Dirt must be kept out of the drive in the middle of a three-jaw gripper, which works in dry indoor air (IP40). This part closes the opening above it. Heights count from the face it lies on, radii from the main axis.

- It rests on three hardened plates, each with a through M3 thread, 4.5 mm long, at radius 11.5 and 120° apart.
- Between the plates, three jaw tails slide 0.3 mm below that face. They draw back to radius 11 when the jaws open.
- The jaws' heads come in to radius 17 and stand 4.5 mm high; nothing may stand above them.
- Screw heads in the plates begin at radius 16.6 and must stay reachable.
- It carries no working load, only knocks from parts and tools.
- The workshop removes it for repairs.
- Quantity: 400 a year.

With no load to carry, a flat disc is enough. I laser cut it from stainless 304 sheet, which needs no coating where parts may scratch it.

The diameter is 32 mm. At radius 16 it overlaps the withdrawn jaw tails by 5 mm, stays 1 mm clear of the jaw heads and leaves the plates' screws uncovered by 0.6 mm. They can be checked without taking the disc off.

The sheet is 3.04 mm thick. That takes the full countersink of an M3 head, so the top is flush and stays about 1.5 mm below the jaws. An M3 × 6 screw then reaches 3 mm into the 4.5 mm thread and cannot press on what lies beneath. Three countersunk holes at radius 11.5 also centre the disc, so it needs no rim or pins.

The model, in FreeCAD:

```python
"""Centre cover."""

import FreeCAD as App
import Part
from FreeCAD import Vector

JAWS = (0, 120, 240)
SCALLOPS = tuple(a + 60 for a in JAWS)
M3_SINK = (3.4, 6.72)
CAP_D = 32
CAP_T = 3.04
CAP_SCREW_R = 11.5

r = M3_SINK[0] / 2
mouth = M3_SINK[1] / 2
points = [
    (0, 0.1),
    (mouth + 0.1, 0.1),
    (r, r - mouth),
    (r, -CAP_T - 1),
    (0, -CAP_T - 1),
]
section = Part.Face(Part.makePolygon([Vector(x, 0, z) for x, z in points + points[:1]]))
hole = section.revolve(Vector(0, 0, 0), Vector(0, 0, 1), 360)
hole.translate(Vector(CAP_SCREW_R, 0, CAP_T))

cap = Part.makeCylinder(CAP_D / 2, CAP_T)
for angle in SCALLOPS:
    cap = cap.cut(hole.rotated(Vector(0, 0, 0), Vector(0, 0, 1), angle))

result = cap
Part.show(result)
```
